On a self-driving tricycle, a radar, a stereo camera and a laser scanner look ahead from a small rack. One part holds all three in line. Two a year.

Datum: centre of the lower of two level rack bars, on its front face. The bars are 20 mm square, with 2 mm chamfers along their edges and flush front faces, and the upper one's top lies at +110 mm.

- Radar: on the front, from −20 to +75 mm, two M5 screws through the lower bar at ±22 mm, height 0.
- Camera: on the front, 20 mm high, two M3 screws from behind at ±22.5 mm, height +86 mm.
- Scanner: 104 mm across, on top, two M5 screws up through the upper bar at ±22 mm.
- Masses: 0.2, 0.1 and 0.6 kg.
- Rain and vibration.

An angle of 3 mm sheet gives the sensors a front face and a top face that cannot shift against each other. The long screws clamp it between sensors and bars, so it needs no fixings of its own.

The front leg runs from −18 to +113 mm and spans both bars. The top leg is 30 mm deep and covers the 20 mm bar. At 60 mm wide, the plate leaves 5 mm of metal beside the outermost holes; camera and scanner overhang it. The radar's top and the camera's foot are 1 mm apart, which fixes the camera's height.

5052-H32 bends cleanly at an inside radius of 3 mm and resists rain; anodising protects it further. With under 1 kg aboard, stiffness matters more than strength.

The fold's inside radius does not quite clear a 2 mm chamfer on the upper bar: it fouls the chamfer's ends by 3 − √(3² − 1²) = 0.17 mm, and the two legs cannot both lie flat. So the bar's designer is asked for a 3 mm chamfer on its top front edge, over the middle 64 mm. That chamfer ends where the plate's radius begins, and both legs lie flat.

Laser cutting and one bend suit a part made twice a year. The M5 holes are drilled after bending, so an error in the fold's place does not shift them off the bars' holes. An error in its angle would still tilt the scanner against the radar, so the fold is checked with a square and corrected before drilling. A 14 mm opening sits at +45 mm.

The model, in build123d:

```python
"""Sensor plate."""

from functools import cache
from build123d import *

PROFILE = 20
RACK_TOP = 810
MID_BAR_Z = 700
SENSOR_PLATE_T, SENSOR_PLATE_W, SENSOR_SCREW_X, CAMERA_Z = 3, 60, 22, 786
SIDES = {-1: "left", 1: "right"}
ADD, CUT = Mode.ADD, Mode.SUBTRACT


def outline(corners, plane):
    """A face through corners (x, y) or (x, y, radius)."""
    with BuildSketch(plane) as sketch:
        Polygon(*[c[:2] for c in corners])
        for x, y, r in (c for c in corners if len(c) > 2 and c[2]):
            fillet(sketch.vertices().sort_by_distance((x, y, 0))[0], r)
    return sketch.sketch


def plate(corners, z0, z1, mode=ADD, plane=Plane.XY):
    extrude(outline(corners, plane.offset(z0)), amount=z1 - z0, dir=plane.z_dir, mode=mode)


def discs(d, z0, z1, spots=((0, 0),), mode=ADD, plane=Plane.XY):
    with BuildSketch(plane.offset(min(z0, z1))) as sketch:
        with Locations(*spots):
            Circle(d / 2)
    extrude(sketch.sketch, amount=abs(z1 - z0), dir=plane.z_dir, mode=mode)


def holes(d, z0, z1, spots=((0, 0),), plane=Plane.XY):
    discs(d, z0, z1, spots, CUT, plane)


def folded(path, t, r, z0, z1, plane):
    """Sheet along a path of right angles that all turn left; the path is its outside."""
    ways = [(Vector(b) - Vector(a)).normalized() for a, b in zip(path, path[1:])]
    lefts = [Vector(-w.Y, w.X) * t for w in ways]
    inside = [Vector(p) + (lefts[k - 1] if k else Vector()) + (lefts[k] if k < len(lefts) else Vector()) for k, p in enumerate(path)]
    bent = [0 < k < len(path) - 1 for k in range(len(path))]
    plate([(*p, b * (r + t)) for p, b in zip(path, bent)] + [(p.X, p.Y, b * r) for p, b in zip(inside, bent)][::-1], z0, z1, plane=plane)


ALONG_X = Plane.YZ  # sketch (y, z), extruded along x
ALONG_Y = Plane.XZ  # sketch (x, z), extruded along -y


@cache
def make_sensor_plate():
    """Lies on its front face, with z toward the rear: y is the height over the ground, and the flange covers the top bar. The brief's datum is at y = 700, z = 3."""
    t, w = SENSOR_PLATE_T, SENSOR_PLATE_W
    with BuildPart() as part:
        folded([(MID_BAR_Z - 18, 0), (RACK_TOP + t, 0), (RACK_TOP + t, 30)], t, 3, -w / 2, w / 2, ALONG_X)  # its inside radius needs a 3 mm chamfer on the upper bar
        holes(5.5, 0, t, [(s * SENSOR_SCREW_X, MID_BAR_Z) for s in SIDES])
        holes(3.4, 0, t, [(s * 22.5, CAMERA_Z) for s in SIDES])
        holes(14, 0, t, [(0, 745)])
        holes(5.5, -RACK_TOP - t, -RACK_TOP, [(s * SENSOR_SCREW_X, t + PROFILE / 2) for s in SIDES], ALONG_Y)
    return part.part


result = make_sensor_plate()
```
